- Passes the push of a drive lever into the thigh tube of a powered leg.
- Datum: the tube's axis. The tube is upright steel, 30 mm from front to rear and 50 mm across, with 3 mm walls. It bends fore and aft at every step.
- The lever is a 10 mm steel plate in the fore-and-aft plane. Its edge meets this part 40 mm in front of the datum, between 6.25 and 16.25 mm outboard.
- Force: up to 6.2 kN, forward and back, at each of millions of steps.
- A 4 mm pin that drives a shutter must stand out sideways, starting 35 mm outboard and 23 mm in front of the datum.
- Left and right legs are mirror images. Together they need 400 a year.

Welding the lever straight to the tube's front wall would put a weld where the bending stress is highest. This part reaches round the front instead, and touches only the middle of the side walls, where fore-and-aft bending is low: nil on the datum, and 7/15 = 47% of the front wall's stress at the pads' ends. Two pads, each 14 mm long, are welded there. Everywhere else it stays 2 to 2.3 mm off the tube. The pads stand 50.6 mm apart, since a 50 mm box tube may be up to 0.5 mm over its size: an opening of 50.2 mm would be 0.3 mm too tight for such a tube. On a tube of true size, each pad's weld bridges a gap of 0.3 mm.

It is laser cut from 10 mm S355. The bridge in front is 23 mm deep. The lever pushes off centre, so the outboard arm takes about 68% of the force, or 4.25 kN. That bends the bridge by 82 N·m: 82 N·m / 0.88 cm³ = 93 MPa. The arms are 6.7 mm wide at their narrowest loaded place: 4,250 N / 67 mm² = 63 MPa of direct stress. The arms' own bending comes on top. Each pad's weld lies 5.65 mm inside the middle of its arm. If the tube's thin wall lets the pads turn, the force passes through the welds, 25 mm out, and the outboard one takes 36.25/50 = 72.5% of it, or 4.5 kN: 4,500 N × 5.65 mm = 25.4 N·m, and 25.4 N·m / 0.075 cm³ = 340 MPa. With the direct stress, that passes the 355 MPa at which S355 yields. How firmly the wall holds the pad is not known, so no yoke may carry a user before one welded to its tube has passed a fatigue test at the full 6.2 kN, forward and back.

A flat on each flank, 35 mm out, takes the shutter's pin. Since the shape is symmetrical, one part serves both legs.

The part in build123d (millimetres):

```python
"""Thigh yoke."""

import math
from build123d import *

TUBE_W, TUBE_H = 50, 30  # thigh tube: across, and from front to rear
YOKE_T, YOKE_FRONT, YOKE_HALF, YOKE_PAD, YOKE_GAP = 10, -40, 35, 14, 2
SHUTTER_PIN = (-23, -94)


def outline(*corners):
    """A face through corners (x, y) or (x, y, radius)."""
    face = Face(Wire.make_polygon([c[:2] for c in corners]))
    for x, y, radius in (c for c in corners if len(c) > 2):
        face = face.fillet_2d(radius, [min(face.vertices(), key=lambda v: math.hypot(v.X - x, v.Y - y))])
    return face if face.normal_at().Z > 0 else -face


# Takes the drive lever's push round the thigh's front wall. Its two pads are welded to the middle of the side walls, where the tube's bending stress is low
pad, wall, front = YOKE_PAD / 2, TUBE_W / 2 + 0.3, -TUBE_H / 2 - YOKE_GAP  # the pads go over a tube that is 0.5 oversize
half = [(front, wall + YOKE_GAP, 4), (-pad - YOKE_GAP, wall + YOKE_GAP), (-pad, wall), (pad, wall), (pad, YOKE_HALF - 3, 3), (front, YOKE_HALF), (SHUTTER_PIN[0] - 6, YOKE_HALF, 6), (YOKE_FRONT, YOKE_HALF - 16, 4)]
with BuildPart() as yoke:
    extrude(outline(*half, *[(x, -y, *r) for x, y, *r in half[::-1]]), YOKE_T)

result = yoke.part
```
